A rover's suspension arms and dampers all hang on the same rubber bush: a steel core 40 mm long on an M12 bolt, inside a sleeve 32 mm across. Design the part that holds the bolt at both ends of the core, with the bolt's axis 25 mm from a flat steel seat about 40 mm square, to which the part is welded. The arm swings 10 degrees each way. The worst load is 3.4 kN from a fully closed damper, square to the bolt and at 45 degrees to the seat. It works in mud and spray, and 240 are needed a year.

One fork for every place keeps the jig simple, and a U folded from 3 mm S235 needs only a laser and a press brake. Milling it from solid would cut away most of the block.

The ears stand 40.4 mm apart, so the core slips in with 0.2 mm a side and the bolt can pull them tight on it. With the axis 25 mm up, the sleeve clears the web by 25 - 3 - 16 = 6 mm. The ears are 40 mm wide and rounded at 16 mm, which leaves nearly 10 mm of steel round the 12.5 mm hole.

Of the 3.4 kN, 2.4 kN acts along the seat. At a 22 mm lever it bends the two ears at 33 MPa, far below the steel's 235.

CAD program (FreeCAD, mm):

```python
"""Pivot bracket. The fork for a wishbone's bush or a damper's eye."""

import FreeCAD as App
import Part
from FreeCAD import Vector

CLEAR = {3: 3.4, 4: 4.5, 5: 5.5, 6: 6.6, 8: 9, 10: 11, 12: 12.5}
BRACKET_GAP, BRACKET_T, BRACKET_W, BRACKET_REACH, BRACKET_EAR = 40.4, 3, 40, 25, 16


def edges_at(shape, x, z):
    """The edges centred at a height z and at x on either side."""
    return [e for e in shape.Edges
            if abs(abs(e.CenterOfMass.x) - x) < 0.01 and abs(e.CenterOfMass.z - z) < 0.01]


def channel(w, h, t, length):
    """Channel of sheet of thickness t along x, each corner bent at an inner radius of t."""
    s = Part.makeBox(length, w, h, Vector(-length / 2, -w / 2, 0))
    s = s.cut(Part.makeBox(length + 2, w - 2 * t, h, Vector(-length / 2 - 1, -w / 2 + t, t)))
    s = s.makeFillet(t, edges_at(s, 0, t))
    return s.makeFillet(2 * t, edges_at(s, 0, 0))


width = BRACKET_GAP + 2 * BRACKET_T
height = BRACKET_REACH + BRACKET_EAR

p = channel(width, height, BRACKET_T, BRACKET_W)
p = p.makeFillet(BRACKET_EAR, edges_at(p, BRACKET_W / 2, height))
p = p.cut(Part.makeCylinder(CLEAR[12] / 2, width + 2, Vector(0, -width / 2 - 1, BRACKET_REACH), Vector(0, 1, 0)))

result = p
Part.show(result)
```
